This part spreads the heat of a motor drive's transistors and steadies the wires above the circuit board. Positions are from the joint's axis, with x toward the plugs.

- Five M3 standoffs on Ø132, at 36° and every 72°, clamp it 12 mm above the board.
- A heat block, 25 × 15 mm, touches it from below at (9, −30), with two M3 threads 15 mm apart along x.
- A Ø14 bush for the wire tube sits at the centre.
- A snap-in tie mount at (15, 0) needs a Ø4 hole in a 1.5 to 2 mm panel.
- A 14 × 17 mm solenoid stands up through it, 25 mm out at 128°.
- An encoder reader, 14 × 19 mm, lies below, from 14 to 28 mm out at 230°, and should lift out with this part in place.
- Plugs beyond x = 48 must stay reachable.

The room is Ø143. 6,000 a year.

A flat part with many openings, at 6,000 a year, suits stamping. 5052 aluminium conducts well and blanks cleanly. I take 2 mm, the thickest panel that the tie mount accepts, since thickness carries heat.

The body is a Ø124 disc, cut off straight at x = 47 so that the plugs stay free. Five arms, 8 mm wide, reach out to the standoffs, and two of them pass beyond the cut. The solenoid gets an 18 × 20 mm opening, 1 mm clear toward the axis, 3 mm away from it and 1.5 mm at each side. A 20 × 20 mm opening lets the reader slide outward and lift out.

The block's screws and the standoffs have Ø3.2 holes, so the plate settles on both without strain.

The part in CadQuery (millimetres):

```python
"""Large heat plate."""

import math
import cadquery as cq

# the large module
POSTS = 5
POST_CIRCLE = 66
POST_ANGLES = [(k + 0.5) * 360 / POSTS for k in range(POSTS)]
MOTOR_PLUG = (54, -21)
BRIDGE_AT = (9, -30)
BRIDGE_SCREWS = 15

TIE_POST_AT = 15
TIE_POST_HOLE = 4
BRAKE_ANGLE = 128
BRAKE_CIRCLE = 25
SOLENOID = (14, 17, 18)
READER_ANGLE = 230
READER_CIRCLE = 25
READER_WIDTH = 19
PLATE_THICKNESS = 2
BUSH = 7


def polar(radius, angle):
    return radius * math.cos(math.radians(angle)), radius * math.sin(math.radians(angle))


def window(length, width, radius, angle):
    """A rounded opening, with its length pointing outward."""
    return (
        cq.Workplane("XY")
        .box(length, width, PLATE_THICKNESS, centered=(True, True, False))
        .edges("|Z")
        .fillet(2)
        .translate((radius, 0, 0))
        .rotate((0, 0, 0), (0, 0, 1), angle)
    )


heat_screw_spots = [(BRIDGE_AT[0] + side * BRIDGE_SCREWS / 2, BRIDGE_AT[1]) for side in (-1, 1)]
post_spots = [polar(POST_CIRCLE, a) for a in POST_ANGLES]

plate = cq.Workplane("XY").circle(POST_CIRCLE - 4).extrude(PLATE_THICKNESS)
plate = plate.cut(  # leaves the plugs free
    cq.Workplane("XY")
    .box(40, 140, PLATE_THICKNESS, centered=(False, True, False))
    .translate((MOTOR_PLUG[0] - 7, 0, 0))
)

for a in POST_ANGLES:
    arm = (
        cq.Workplane("XY")
        .center(*polar(POST_CIRCLE / 2, a))
        .slot2D(POST_CIRCLE + 8, 8, a)
        .extrude(PLATE_THICKNESS)
    )
    plate = plate.union(arm)

plate = plate.cut(window(SOLENOID[0] + 4, SOLENOID[1] + 3, BRAKE_CIRCLE + 1, BRAKE_ANGLE))
plate = plate.cut(window(20, READER_WIDTH + 1, READER_CIRCLE, READER_ANGLE))

holes = (
    cq.Workplane("XY")
    .circle(BUSH)
    .pushPoints([(TIE_POST_AT, 0)])
    .circle(TIE_POST_HOLE / 2)
    .pushPoints(heat_screw_spots + post_spots)
    .circle(3.2 / 2)
    .extrude(PLATE_THICKNESS)
)

result = plate.cut(holes)
```
